- Earth contact for the round pin of a plug in a wall receptacle.
- Datum: the front face of a 1 mm steel strap, on the pin's axis.
- Strap: 2 mm rivet on the axis; the joint must carry fault current.
- Pin: 4.75 mm in diameter, entering along the axis. With the plug home, its tip is 5.2 mm above the strap.
- Housing: a well 15 mm wide (x); along y it runs from 3.8 mm on one side of the axis to 4.6 mm on the other. Screw columns fill its two corners on the 3.8 mm side and leave 9 mm between them. A rib crosses above, 22.4 mm from the strap.
- The pin must be gripped on every insertion, with no lasting set.
- Indoors and dry. One per device, 500,000 a year.

A long pin and a deep well allow long, soft leaves, so a plain U is enough here. It is stamped from 0.76 mm hard brass, 6 mm wide, and riveted through its foot.

The leaves lean inward to a throat 2.9 mm wide, 19 mm above the strap. The pin spreads each by (4.75 - 2.9) / 2 = 0.93 mm. Taken as fixed at the foot, a leaf 18.2 mm long sees 1.5 x 110,000 x 0.76 x 0.93 / 18.2² = 350 MPa, below the brass's yield of 435. The foot gives a little too, so the true stress is lower. The grip is an estimated 7 N per leaf.

Above the throat the lips flare to 5.1 mm, wider than the pin, so it finds its way in. They end just under 22 mm, short of the rib. Over their outer edges they measure 6.5 mm, and about 8.8 mm when the pin spreads them: some 0.1 mm a side inside the screw columns, so the clip can't grow wider there. The rivet's head stands about 2 mm above the strap, clear of the pin's tip.

The part in FreeCAD (millimetres):

```python
"""Ground clip."""

import math

import FreeCAD as App
import Part
from FreeCAD import Vector

BRASS_T, BRASS_R = 0.76, 0.9  # 0.030 in strip, hard temper H04 (yield 435 MPa)
CLIP_W = 6
GROUND_LEAF = [(3.6, BRASS_T / 2), (1.8, 19), (2.9, 21.8)]  # 2.9 apart: 7 N on a 4.75 pin
RIVET_HOLE = 2.1


def flipped(corners, sx, sy):
    """The corners mirrored, in the opposite order."""
    return [(sx * x, sy * y) for x, y in reversed(corners)]


def both_sides(half):
    return half + flipped(half, -1, 1)


def strip(line, width, thickness=BRASS_T, radius=BRASS_R):
    """Strip that is bent along a centre line in XZ, with one inside radius."""
    middle_radius = radius + thickness / 2
    section = []
    # up the left side of the line, then back along the other side
    for side in (line, line[::-1]):
        points = [Vector(x, -width / 2, z) for x, z in side]
        ways = [(b - a).normalize() for a, b in zip(points, points[1:])]
        left = [Vector(-w.z, 0, w.x) * (thickness / 2) for w in ways]

        start = points[0] + left[0]
        if section:
            section.append(Part.LineSegment(last, start))
        last = start

        for i, corner in enumerate(points[1:-1]):
            half_angle = ways[i].getAngle(ways[i + 1]) / 2
            reach = middle_radius * math.tan(half_angle)
            a = corner - ways[i] * reach + left[i]
            b = corner + ways[i + 1] * reach + left[i + 1]

            inward = (ways[i + 1] - ways[i]).normalize()
            centre = corner + inward * (middle_radius / math.cos(half_angle))
            middle = centre - inward * (a - centre).Length
            section += [Part.LineSegment(last, a), Part.Arc(a, middle, b)]
            last = b

        end = points[-1] + left[-1]
        section.append(Part.LineSegment(last, end))
        last = end
    section.append(Part.LineSegment(last, section[0].StartPoint))

    wire = Part.Wire([piece.toShape() for piece in section])
    return Part.Face(wire).extrude(Vector(0, width, 0))


clip = strip(both_sides(GROUND_LEAF[::-1]), CLIP_W)
clip = clip.cut(Part.makeCylinder(RIVET_HOLE / 2, BRASS_T))

result = clip
Part.show(result)
```
